Please design the pinion that sits on top of a hollow brass gear in an RC servo and drives the next wheel. It turns at about 600 rpm, greased, on a fixed ground pin of 1.6 mm, and passes 0.155 N m at stall.

Measure heights from the top of the brass gear's hub. The hub's web is 1.8 mm thick, and its hole can be broached to any shape. The pair rests on a plastic face at -1.85. A boss above starts at 3.0, and the pair needs 0.25 of end play.

The driven wheel has 35 teeth, module 0.4, shift 0.09. It runs at 9.0 mm centres, with its face from 0.5 to 2.4. The ratio should be close to 3.9, and the wheel already carries the backlash. We need 50,000 a year.

Nine teeth give 3.89. On a pitch radius of 1.8 mm the tooth force is 0.155 / 0.0018 = 86 N, on teeth of module 0.4, so I take case-hardened 16MnCr5, turned and hobbed from bar.

Nine teeth would be undercut without a shift: (17 - 9) / 17 = 0.47 avoids it. I use 0.45, which all but does, and which fits the 9.0 mm centres. The root is 2.96 mm across and leaves 0.67 of wall round the bore.

The toothed part is 2.75 long. It overlaps the wheel at both faces and leaves 0.25 below the boss.

Below it the same teeth are turned down to 4.0 mm. This stub keys into the hub, and the step sets its height. It is 1.85 long and stands 0.05 out of the web, so that steel, not brass, runs on the plastic face.

The bore is reamed to 1.625 before hardening, with room for distortion, coating and the press fit.

CAD program (CadQuery, mm):

```python
"""Pinion 2."""

import math
import cadquery as cq

STAGE_3 = (0.4, (9, 0.45, 4.7), (35, 0.09, 14.8))
STAGE_4 = (0.5, (11, 0.3, 6.8), (33, -0.3, 17.0))
PRESSURE_ANGLE = 20
OUTPUT_BACKLASH = 0.03
SHORT_PIN_D = 1.6
SHORT_BORE = SHORT_PIN_D + 0.025
HAT_WEB = 1.8
PINION_2_L = 2.75
STUB_2_D = 4.0
STUB_PROUD, LEAD_IN = 0.05, 0.15  # the steel stub is the thrust face; chamfer on small turned ends


def polar(r, degrees):
    return r * math.cos(math.radians(degrees)), r * math.sin(math.radians(degrees))


def pinion_of(stage):
    """Module, teeth, shift, outside diameter and thinning of a stage's pinion. Only the pinion of STAGE_4 is thinned for backlash; this one, of STAGE_3, is not."""
    return stage[0], *stage[1], OUTPUT_BACKLASH if stage == STAGE_4 else 0


def tip_d(gear):
    return gear[3]


def root_d(gear):
    module, teeth, shift, _, _ = gear
    return module * (teeth - 2.5 + 2 * shift)


def half_tooth(gear, r):
    """Half the angle that an involute tooth spans at radius r, in degrees."""
    module, teeth, shift, _, thinning = gear
    a = math.radians(PRESSURE_ANGLE)
    at_r = math.acos(min(1, module * teeth / 2 * math.cos(a) / r))
    thickness = module * (math.pi / 2 + 2 * shift * math.tan(a)) - thinning
    return math.degrees(thickness / (module * teeth) + math.tan(a) - a - math.tan(at_r) + at_r)


def toothed(gear, z=0.0):
    """Section of a spur gear at height z, with a tooth on +X."""
    module, teeth = gear[:2]
    root, tip = root_d(gear) / 2, tip_d(gear) / 2
    start = max(root, module * teeth / 2 * math.cos(math.radians(PRESSURE_ANGLE)))
    foot = start if start > root + 0.08 else root
    pitch = 360 / teeth

    def flank(r, side, mid):
        return polar(r, mid + side * half_tooth(gear, r))

    section = cq.Workplane("XY", origin=(0, 0, z)).moveTo(*flank(root, -1, 0))
    for k in range(teeth):
        mid = k * pitch
        if foot > root:
            section = section.lineTo(*flank(foot, -1, mid))
        section = (
            section.threePointArc(flank((foot + tip) / 2, -1, mid), flank(tip, -1, mid))
            .threePointArc(polar(tip, mid), flank(tip, 1, mid))
            .threePointArc(flank((foot + tip) / 2, 1, mid), flank(foot, 1, mid))
        )
        if foot > root:
            section = section.lineTo(*flank(root, 1, mid))
        section = section.threePointArc(polar(root, mid + pitch / 2), flank(root, -1, mid + pitch))
    return section.close()


def turned(profile):
    """A half section in (radius, height), revolved about Z."""
    return cq.Workplane("XZ").polyline(profile).close().revolve(360, (0, 0), (0, 1))


stage = STAGE_3
length = PINION_2_L
stub_d = STUB_2_D
stub_l = HAT_WEB + STUB_PROUD
bore = SHORT_BORE

gear = pinion_of(stage)
outside = tip_d(gear) / 2 + 0.1
pinion = (
    toothed(gear, -stub_l)
    .extrude(stub_l + length)
    .cut(turned([(stub_d / 2 - LEAD_IN, -stub_l), (outside, -stub_l), (outside, 0), (stub_d / 2, 0), (stub_d / 2, LEAD_IN - stub_l)]))
    .faces(">Z")
    .workplane(origin=(0, 0, 0))
    .hole(bore)
)

result = pinion
```
